This piece links the spine of a wearable frame to both hip joints, round the wearer's back. Datum: the hip axis, midway between the legs; sizes in mm.

- Spine: 6061 tube, 88.9 wide, its front face 130.25 behind the axis. The joint is permanent.
- Hip plates: inner faces 379 apart. Each has M4 threads at 28 behind and 17 ahead of the axis, 115 up, and at 17 ahead, 79 up. Their other side is covered.
- A screwdriver must reach each plate at 18 behind, 90.5 up, through a 6 mm way.
- Two corner covers are screwed on from behind, each with two M3 screws 123 from the middle, 80.8 and 112.8 up.
- Hips up to 330 wide must fit inside.
- Load: each hip twists its end about the hip axis with 64 N m, and 94 if its brake slips.

Five a year; indoors.

Twist decides the section. Each half of the back run carries one hip's torque, so the bar is a closed box tube, 50.8 × 15.9 mm with a 1.6 mm wall. It sees 28 MPa of shear at 64 N m and 42 at 94. An open channel of this wall would yield.

One length is bent twice into a U, with no joints at the corners. The inside radius is 42 mm, and 347 mm remain between the sides. 6061 tends to crack if bent in its T6 state, so it is bent soft after solution treatment, aged to T6, then drilled. It is welded to the spine at the middle.

The hip screws must go in from the wearer's side. The outer wall has 4.3 mm holes for them, and the inner wall 8.5 mm holes that pass the heads, so they clamp one wall and do not crush the tube. A 6 mm hole through both walls lets the screwdriver in.

CAD program (CadQuery, mm):

```python
"""Waist bar. From the right hip round the back to the left hip: X rearward, Y up, Z to the left.

The origin is 24 ahead of the hip axis, 96.8 above it and 189.5 to the right of the middle.
"""

from math import cos, radians, sin
import cadquery as cq

LEG_Y = 205
THIGH, SHANK, ANKLE_HIGH = 400, 410, 82
POSE = {"hip": 13, "knee": 16}
HIP_HIGH = ANKLE_HIGH + THIGH * cos(radians(POSE["hip"])) + SHANK * cos(radians(POSE["knee"] - POSE["hip"]))


def turned(x, y, angle, about=(0, 0)):
    """The point (x, y) turned by an angle and laid off from another point."""
    c, s = cos(radians(angle)), sin(radians(angle))
    return about[0] + x * c - y * s, about[1] + x * s + y * c


BOTH = (-1, 1)
CLEAR = {2: 2.4, 3: 3.4, 4: 4.3, 5: 5.3, 6: 6.6, 8: 8.4}
ACCESS_D = 6
PLATE = 3.04
OUTER_GAP = 25
OUTER_FACE = OUTER_GAP / 2 + PLATE
SERVO_AT = (90.5, 18)
LOCKS = {"hip": ((0, 0), 90, 1)}
HIP_SCREWS = [(-28, 115), (17, 115), (17, 79)]
FRAME_X = -162
SPINE_DEEP = 31.75
MEMBERS = {"waist": 978, "belt": 1084, "pad": 1224, "top": 1299}
WAIST_H, WAIST_R, WAIST_FRONT = 50.8, 42, 24
WAIST_T, WAIST_WALL, HEAD_WAY = 15.875, 1.6, 8.5  # a closed tube, since the hip locks twist it
WAIST_X, WAIST_HALF = FRAME_X + SPINE_DEEP, LEG_Y - OUTER_FACE
COVER_SCREWS = [(123, -16), (123, 16)]


def lock_point(name, x, y):
    """A point of a lock's frame on the plate that carries the lock."""
    axle, way, hand = LOCKS[name]
    return turned(x, hand * y, way, axle)


def block(inset, width):
    """All that lies within the bar's outer face, less an inset, with its two rear corners rounded."""
    return (
        cq.Workplane("XY", origin=(0, 0, WAIST_HALF))
        .box(WAIST_FRONT - WAIST_X - inset, width, 2 * (WAIST_HALF - inset), centered=(False, True, True))
        .edges("|Y and >X")
        .fillet(WAIST_R + WAIST_T - inset)
    )


def band(inset, thickness, width):
    """A bent strip whose outer face lies an inset within the bar's."""
    return block(inset, width).cut(block(inset + thickness, width))


WAIST_SIDE_HOLES = [(WAIST_FRONT - x, HIP_HIGH + y - MEMBERS["waist"], *sizes)  # in the outer wall and in the inner
                    for spots, *sizes in ((HIP_SCREWS, CLEAR[4], HEAD_WAY), ([lock_point("hip", *SERVO_AT)], ACCESS_D, ACCESS_D)) for x, y in spots]
WAIST_BACK_HOLES = [(up, WAIST_HALF + side * across) for across, up in COVER_SCREWS for side in BOTH]

bar = band(0, WAIST_T, WAIST_H).cut(band(WAIST_WALL, WAIST_T - 2 * WAIST_WALL, WAIST_H - 2 * WAIST_WALL))

for along, up, outer, inner in WAIST_SIDE_HOLES:
    middle = cq.Workplane("XY", origin=(along, up, WAIST_HALF))
    bar = bar.cut(middle.circle(outer / 2).extrude(WAIST_HALF + 1, both=True))
    bar = bar.cut(middle.circle(inner / 2).extrude(WAIST_HALF - WAIST_T / 2, both=True))

bar = bar.cut(
    cq.Workplane("YZ", origin=(WAIST_FRONT - WAIST_X, 0, 0))
    .pushPoints(WAIST_BACK_HOLES)
    .circle(3 / 2)
    .extrude(-WAIST_T)
)

result = bar
```
